Two of these levers face each other in a small air gripper: 6,000 a year, preferably one part number. Take the pivot axis as datum: a 3.47 mm pin held in cheeks 9.97 mm apart, whose floor lies 5.7 mm below and whose top 8.8 mm above. A 3.6 x 2 mm roller drives each lever. Its centre stays 12.25 mm inward of the pivot and moves straight from 3.3 mm below to 5.7 mm above it, swinging the finger from 10° inward to 30° outward. Nothing on the drive side may rise past the cheeks. Both rollers share the 4.2 mm slot, 4.7 mm deep below them, of an 8 mm rod that passes through the floor, each 1.05 mm off the middle. Jaws are held by M3 screws 15.5 and 23.5 mm above the pivot. Loads: 78 N from the roller, and 150 N by hand on the tip.

A bent lever: an upright blade for the jaw and a forked arm for the roller. The arm points 5° below square, so it swings from 15° below level to 25° above and its fork stays 0.2 mm under the cheeks' top.

The arm is 2 mm thick and starts 0.05 mm from the middle plane. Turned half round, the same piece lies beside its partner in the shared slot. The underside is cut away to clear both floors.

I mill it from C45 flat bar, harden hub and fork to 54 HRC and grind the running faces. The blade is 5.5 mm thick, which leaves 1 mm outside the 3.5 mm bore: no room for a bush, so hard steel runs on the pin. At 9.92 mm wide, it is guided by the cheeks with 0.055 mm of play. The fork is 3.65 mm wide, 0.05 mm more than the roller.

The part in FreeCAD (millimetres):

```python
"""Finger. One piece serves both sides: turned half round, its arm lies beside the other one in the rod's slot."""

import FreeCAD as App
import Part
from FreeCAD import Vector
from math import cos, radians, tan

MOUTH = {2.5: 2.8, 3: 3.4, 4: 4.5, 5: 5.4}  # countersink at each thread
LEAD_IN = 0.3
PIVOT_D = 3.5
FINGER_L, FINGER_T, FINGER_W = 26.5, 5.5, 9.92  # 0.055 of play between the anodised cheeks
FINGER_EDGE, TIP_R, HEEL_L, HEEL_R = 0.3, 0.5, 3.6, 1.5
JAW_M, JAW_HOLES = 3, (15.5, 23.5)  # ISO M3 x 0.5 for the user's jaws, from the pivot
ARM_DROP = 5  # the arm points this far below square, which keeps the forks under the top face
ARM_L, ARM_H, ARM_TIP_H, ARM_KNEE = 14.5, 7.2, 5.4, 11.4  # tapered from the knee to the tip
ARM_Y, ARM_T = 0.05, 2  # the two arms lie side by side in the rod's slot
HUB_L, THROAT_R, ARM_ROOT_R = 5, 2.2, 0.5
ARM_NECK, ARM_NECK_R = (7.5, -1.8), 4.5  # the underside clears the floors of both slots
FORK_W, FORK_ROOT = 3.65, 12.15

drop = App.Rotation(Vector(0, 1, 0), -ARM_DROP)


def countersink(d, mouth, point, normal):
    """A 90 degree chamfer on a hole, at a point of the face with this normal."""
    return Part.makeCone(mouth / 2, d / 2, (mouth - d) / 2, point, -normal)


def round_corner(solid, middle, radius):
    """Fillet the edge that has its middle at this point."""
    return solid.makeFillet(radius, [e for e in solid.Edges if (e.CenterOfMass - middle).Length < 1e-4])


def on_arm(along, up):
    """A point of the lever's outline, from its place along the arm and above the fork's middle."""
    return drop.multVec(Vector(-along, 0, up))


def finger_blank():
    """The lever at full width: the finger rises along z, the arm points to -x and a little down."""
    half, arm, tip = FINGER_T / 2, ARM_H / 2, ARM_TIP_H / 2
    heel, neck = Vector(half, 0, -HEEL_L), on_arm(*ARM_NECK)
    tips = [Vector(half, 0, FINGER_L), Vector(-half, 0, FINGER_L)]
    throat = Vector(-half, 0, arm / cos(radians(ARM_DROP)) - half * tan(radians(ARM_DROP)))
    outline = Part.makePolygon([heel, *tips, throat, on_arm(ARM_KNEE, arm), on_arm(ARM_L, tip),
                                on_arm(ARM_L, -tip), on_arm(ARM_KNEE, -arm), neck, heel])
    blank = Part.Face(outline).extrude(Vector(0, FINGER_W, 0))
    blank.translate(Vector(0, -FINGER_W / 2, 0))
    for corner, radius in [(heel, HEEL_R), (throat, THROAT_R), (neck, ARM_NECK_R), (tips[0], TIP_R), (tips[1], TIP_R)]:
        blank = round_corner(blank, corner, radius)
    return blank


finger = finger_blank()
sides = [e for e in finger.Edges if abs(abs(e.CenterOfMass.y) - FINGER_W / 2) < 1e-4]
finger = finger.makeChamfer(FINGER_EDGE, sides)

# Thin the arm from both sides, with a lead-in for the rod's slot
for face, way in ((ARM_Y, -1), (ARM_Y + ARM_T, 1)):
    points = [(-HUB_L, face), (LEAD_IN - ARM_L, face), (-ARM_L - LEAD_IN, face - 2 * way * LEAD_IN),
              (-ARM_L - LEAD_IN, way * FINGER_W), (-HUB_L, way * FINGER_W), (-HUB_L, face)]
    profile = Part.makePolygon([Vector(x, y, -ARM_H) for x, y in points])
    waste = Part.Face(profile).extrude(Vector(0, 0, 2 * ARM_H))
    waste = round_corner(waste, Vector(-HUB_L, face, 0), ARM_ROOT_R)
    finger = finger.cut(waste.rotated(Vector(0, 0, 0), Vector(0, 1, 0), -ARM_DROP))

# Open the fork, with a lead-in for the roller
half = FORK_W / 2
mouth = half + 2 * LEAD_IN
points = [(-FORK_ROOT, half), (LEAD_IN - ARM_L, half), (-ARM_L - LEAD_IN, mouth),
          (-ARM_L - LEAD_IN, -mouth), (LEAD_IN - ARM_L, -half), (-FORK_ROOT, -half)]
points = [Vector(x, -FINGER_W, z) for x, z in points]
root = Part.Arc(points[-1], Vector(half - FORK_ROOT, -FINGER_W, 0), points[0]).toShape()
fork = Part.Face(Part.Wire(Part.makePolygon(points).Edges + [root])).extrude(Vector(0, 2 * FINGER_W, 0))
finger = finger.cut(fork.rotated(Vector(0, 0, 0), Vector(0, 1, 0), -ARM_DROP))

# Pivot bore and jaw threads, countersunk on both sides
finger = finger.cut(Part.makeCylinder(PIVOT_D / 2, 2 * FINGER_W, Vector(0, -FINGER_W, 0), Vector(0, 1, 0)))
for z in JAW_HOLES:
    finger = finger.cut(Part.makeCylinder(JAW_M / 2, 2 * FINGER_T, Vector(-FINGER_T, 0, z), Vector(1, 0, 0)))
for way in (-1, 1):
    finger = finger.cut(countersink(PIVOT_D, PIVOT_D + 2 * LEAD_IN, Vector(0, way * FINGER_W / 2, 0), Vector(0, way, 0)))
    for z in JAW_HOLES:
        finger = finger.cut(countersink(JAW_M, MOUTH[JAW_M], Vector(way * FINGER_T / 2, 0, z), Vector(way, 0, 0)))

result = finger.removeSplitter()
Part.show(result)
```
